Please design the guide for the pull rod of a spring balancer. The rod is hard-chromed, 55.94 mm across, and slides up to 246 mm at 0.36 m/s at most. The spring force runs along the rod, so the guide sees only light side load.

The guide sits in a 66 mm bore, 75 mm deep, in an iron nose. Measured from the bottom of that bore, a grease passage enters from one side at 41 mm. A rod wiper, 7 mm wide, must fit in the same bore outside the guide. Grease has to reach the rod all round. The guide must stay put without extra parts. Yearly need: 1,500.

Light side load, slow sliding and grease suit a plain bush. I turn it from phosphor bronze tube, with bore and outside finished in one chucking so that they run true to each other.

The outside is 66.08 mm, so the 0.08 mm press fit alone holds it. Pressing closes the bore by about 0.07 mm, so I turn it to 56.12 mm. It ends near 56.05 mm and leaves 0.11 mm of play on the rod.

The bush is 66 mm long. With the 7 mm wiper that fills 73 of the 75 mm. A groove round the outside, 6 mm wide and 1 mm deep, lies 41 mm from the inner end, under the grease passage. Four 4 mm holes lead from it to the rod, so the bush can go in at any angle. Both outer edges are chamfered 0.8 mm for pressing.

The model, in FreeCAD:

```python
"""Rod bush."""

import FreeCAD as App
import Part
from FreeCAD import Vector

LEAD_IN = 0.8
BUSH_GRIP, BUSH_PLAY = 0.08, 0.12  # pressing a bush in closes its bore by 0.07
BARREL_NOSE = 392
ROD = 56
ROD_BUSH = 66
ROD_SEAT_L = 75
ROD_BUSH_L = 66
NOSE_GREASE_X = 358


def spun(profile):
    """A profile revolved about the z axis."""
    points = [Vector(r, 0, z) for r, z in profile]
    face = Part.Face(Part.makePolygon(points + points[:1]))
    return face.revolve(Vector(0, 0, 0), Vector(0, 0, 1), 360)


def chamfered(bore, across, start, end, edge=LEAD_IN):
    r = across / 2
    return [(bore / 2, start), (r - edge, start), (r, start + edge), (r, end - edge), (r - edge, end), (bore / 2, end)]


def grease_grooved(profile, z, width=4, depth=1):
    """A flanged or chamfered profile with a groove round its seat."""
    r = profile[2][0]
    return [*profile[:3], (r, z - width / 2), (r - depth, z - width / 2), (r - depth, z + width / 2), (r, z + width / 2), *profile[3:]]


BUSH_GROOVE = NOSE_GREASE_X - BARREL_NOSE + ROD_SEAT_L
ROD_BUSH_PROFILE = grease_grooved(chamfered(ROD + BUSH_PLAY, ROD_BUSH + BUSH_GRIP, 0, ROD_BUSH_L), BUSH_GROOVE, 6)

bush = spun(ROD_BUSH_PROFILE)

# grease holes, each drilled right across the bush
for axis in (Vector(1, 0, 0), Vector(0, 1, 0)):
    start = Vector(0, 0, BUSH_GROOVE) - axis * ROD_BUSH
    bush = bush.cut(Part.makeCylinder(4 / 2, 2 * ROD_BUSH, start, axis))

result = bush
Part.show(result)
```
